Close the outer end of a drone's arm and carry its navigation lamp.

Measure from the front face of the clamp round the tube, and from the tube's axis. The 35 mm tube stands 5 mm proud of that face. Below it, the clamp has a keel 17 mm wide whose end lies 1 mm further back, with an M3 thread 24 mm below the axis; this is the only fixing. The lamp has a body 12 mm across and 7 mm long behind a 16 mm flange. Its lead comes through the tube.

The tip gets knocked in the van and is hosed down. 2,000 a year.

This is a small cover that takes knocks, so I mould it in glass-filled nylon, parted at its skirt.

A 35.3 mm recess, 5.5 mm deep, slips over the proud end of the tube. The tube takes side knocks and centres the cap, so one screw is enough. The cap is 41 mm across, with a wall of about 2.8 mm round the tube and 2.5 mm in front. The recess is 0.5 mm deeper than the tube stands proud, because in one only 5 mm deep a tube that stands out 0.2 mm too far holds the skirt off the clamp.

The lamp's body passes through a 12.1 mm hole in a raised boss, and its flange seats on the boss and is glued there, since the hole alone doesn't hold it. The body reaches back into the hollow tube, where its lead arrives.

A tongue 17 mm wide covers the keel's end. Behind it a short spacer bridges the 1 mm step, leaving 0.15 mm so that the screw draws the skirt tight first. Two ribs beside the screw stiffen the tongue. Four low ribs and a bead mark the front face.

The part in FreeCAD (millimetres):

```python
"""Lamp cap. The origin is on the tube's axis, 36 mm behind the clamp's front face; x runs out along the tube, and z up."""

import math
import FreeCAD as App
import Part
from FreeCAD import Vector

M3_CLEAR = 3.4
DRAFT = 1.5
TUBE_D = 35
TUBE_U = (-4, 441)
MOTOR_U = 400
CLAMP_X = (-31, 36)
KEEL_W, KEEL_Z = 17, -28
CAP_D, CAP_X, CAP_SCREW_Z, LAMP_D, CAP_RIBS = 41, (36, 44), -24, 12, (0, 180, 240, 300)
CAP_PLAY = 0.5  # free beyond the tube's end, so that a long tube doesn't hold the skirt off the clamp


def tan(degrees):
    return math.tan(math.radians(degrees))


def rect(x, y0, y1, z0, z1, r=0):
    """A rectangular wire at that x, its two lower corners rounded by r."""
    if not r:
        return Part.makePolygon([Vector(x, y, z) for y, z in ((y0, z0), (y1, z0), (y1, z1), (y0, z1), (y0, z0))])
    k = r * (1 - math.sqrt(0.5))
    a, b = Vector(x, y0 + r, z0), Vector(x, y1 - r, z0)
    c, d = Vector(x, y1, z0 + r), Vector(x, y1, z1)
    e, f = Vector(x, y0, z1), Vector(x, y0, z0 + r)
    return Part.Wire([
        Part.LineSegment(a, b).toShape(),
        Part.Arc(b, Vector(x, y1 - k, z0 + k), c).toShape(),
        Part.LineSegment(c, d).toShape(),
        Part.LineSegment(d, e).toShape(),
        Part.LineSegment(e, f).toShape(),
        Part.Arc(f, Vector(x, y0 + k, z0 + k), a).toShape(),
    ])


def pad(x, y0, y1, z0, z1, height, draft, r=0):
    """A rectangular pad that rises toward +x and narrows as it rises."""
    by = height * tan(draft)
    top = rect(x + height, y0 + by, y1 - by, z0 + by, z1 - by, r and r - by)
    return Part.makeLoft([rect(x, y0, y1, z0, z1, r), top], True, True)


def turned(profile):
    """Revolves (radius, height) corners about the x axis."""
    points = [Vector(height, 0, radius) for radius, height in profile]
    return Part.Face(Part.makePolygon(points + points[:1])).revolve(Vector(0, 0, 0), X, 360)


X = Vector(1, 0, 0)
KEEL_END = CLAMP_X[1] - 1

(skirt, face), tube_end = CAP_X, TUBE_U[1] - MOTOR_U
cap = turned([(0, skirt), (CAP_D / 2, skirt), (CAP_D / 2 - 0.2, face), (17.6, face), (17.4, face + 0.8), (16, face + 0.8), (15.8, face), (10.7, face), (10.5, face + 1.5), (0, face + 1.5)])
rim = [e for e in cap.Edges if isinstance(e.Curve, Part.Circle) and abs(e.Curve.Radius - (CAP_D / 2 - 0.2)) < 1e-3]
cap = cap.makeFillet(1.5, rim)

added = []
for angle in CAP_RIBS:  # short ribs between the lamp's boss and the bead
    added.append(pad(face, 10, 16.6, -0.9, 0.9, 0.7, 5).rotated(Vector(0, 0, 0), X, angle))
added.append(pad(skirt, -KEEL_W / 2, KEEL_W / 2, KEEL_Z - 0.5, -16, 3, DRAFT, 2))
for s in (1, -1):  # ribs beside the screw
    y0, y1 = sorted((s * 4.2, s * 6.4))
    added.append(pad(skirt, y0, y1, KEEL_Z + 0.5, -16, face - skirt - 1, DRAFT))
added.append(Part.makeCylinder(6.5 / 2, skirt - KEEL_END - 0.15, Vector(skirt, 0, CAP_SCREW_Z), Vector(-1, 0, 0)))
cap = cap.multiFuse(added).removeSplitter()

depth = tube_end + CAP_PLAY - skirt
tube_r = (TUBE_D + 0.3) / 2
cap = cap.cut(Part.makeCone(tube_r, tube_r - depth * tan(1), depth, Vector(skirt, 0, 0), X))
cap = cap.cut(Part.makeCylinder((LAMP_D + 0.1) / 2, 5, Vector(tube_end, 0, 0), X))
cap = cap.cut(Part.makeCylinder(M3_CLEAR / 2, 6, Vector(KEEL_END, 0, CAP_SCREW_Z), X))

result = cap.removeSplitter()
Part.show(result)
```
